- First pinion of a servo's gear train: takes the motor's torque to a plastic wheel.
- Datum: the pinion's lower end, on the motor's axis.
- Shaft: Ø1.0 steel, knurled to Ø1.08 over z 0–0.8, ending at z 1.1. The pinion must stay on it without glue.
- Wheel: 31 teeth, module 0.3, 25° pressure angle, tips Ø9.54, roots Ø8.29, at 5.65 mm centres, z 0.25–1.05. Reduction 4.43:1.
- A fixed ceiling lies at z 1.25; the walls round the pinion are 1.9 mm from the axis.
- 3 mN m at stall; 17,000 rpm unloaded, both ways, greased.
- 50,000 a year.

A reduction of 4.43 on 31 teeth means 7 teeth, with tips at Ø2.88. At 25° a plain 7-tooth pinion would be undercut: it needs an outward shift of about 0.38 module. I give it 0.45, which also thickens the roots.

What decides the material is the wall under those roots. They lie 0.81 mm from the axis and the bore takes 0.5, so 0.31 mm is left to hold a press fit on the knurl, 0.04 mm tight a side. Plastic would creep or split there; brass holds, and it cuts cleanly. The tooth load, 3 mN m over a 1.04 mm pitch radius, is only 2.9 N before friction.

The blank is turned and drilled from rod, then hobbed on its bore, so that the teeth run true to the shaft at 17,000 rpm. At 1.1 mm high the pinion covers the wheel's whole face and stays 0.15 mm under the ceiling. Its tips clear the wheel's roots by 0.07 mm.

The part in FreeCAD (millimetres):

```python
"""Motor pinion."""

import math
import FreeCAD as App
import Part
from FreeCAD import Vector

MOTOR_CENTRES = 5.65
TIP_CLEARANCE, ROOT_ROUND = 0.22, 0.42  # in modules
MODULE = 0.3
PINION_COUNT, PINION_SHIFT, PINION_TIP_RADIUS = 7, 0.45, 1.44
WHEEL_TIP_RADIUS = 4.77
PRESSURE_ANGLE = 25
PINION_THINNING = 0.015
PINION_H = 1.1
PINION_BORE = 1.0


def polar(r, degrees):
    """A point at that angle from +y, anticlockwise."""
    return Vector(-r * math.sin(math.radians(degrees)), r * math.cos(math.radians(degrees)), 0)


def involute_teeth(count, shift, tip, mate_tip, thinning, phase):
    """The outline of a spur gear with round roots; at phase 0 a tooth points along +y."""
    alpha, step = math.radians(PRESSURE_ANGLE), 360 / count
    base = MODULE * count / 2 * math.cos(alpha)
    root = MOTOR_CENTRES - mate_tip - TIP_CLEARANCE * MODULE
    foot = root + ROOT_ROUND * MODULE
    start = max(base, foot)
    flank = [start + part * (tip - start) for part in (0, 0.1, 0.3, 0.6, 1)]

    def half(r):
        roll = math.acos(min(base / r, 1))
        return math.degrees((math.pi / 2 + 2 * shift * math.tan(alpha) - thinning / MODULE) / count + math.tan(alpha) - alpha - math.tan(roll) + roll)

    def tooth_side(a, side):
        """The edges of one side of a tooth, from foot to tip."""
        edges = []
        if foot < start:
            edges.append(Part.LineSegment(polar(foot, a + side * half(start)), polar(start, a + side * half(start))).toShape())
        for radii in (flank[:3], flank[2:]):
            edges.append(Part.Arc(*[polar(r, a + side * half(r)) for r in radii]).toShape())
        return edges

    outline = []
    for k in range(count):
        a = phase + k * step
        outline += tooth_side(a, -1)
        outline.append(Part.LineSegment(polar(tip, a - half(tip)), polar(tip, a + half(tip))).toShape())
        outline += reversed(tooth_side(a, 1))
        outline.append(Part.Arc(polar(foot, a + half(start)), polar(root, a + step / 2), polar(foot, a + step - half(start))).toShape())
    return Part.Face(Part.Wire(outline))


def pinion_teeth(toward=0):
    """A tooth points that way."""
    return involute_teeth(PINION_COUNT, PINION_SHIFT, PINION_TIP_RADIUS, WHEEL_TIP_RADIUS, PINION_THINNING, toward)


pinion = pinion_teeth(-90).extrude(Vector(0, 0, PINION_H))
pinion = pinion.cut(Part.makeCylinder(PINION_BORE / 2, PINION_H))

result = pinion
Part.show(result)
```
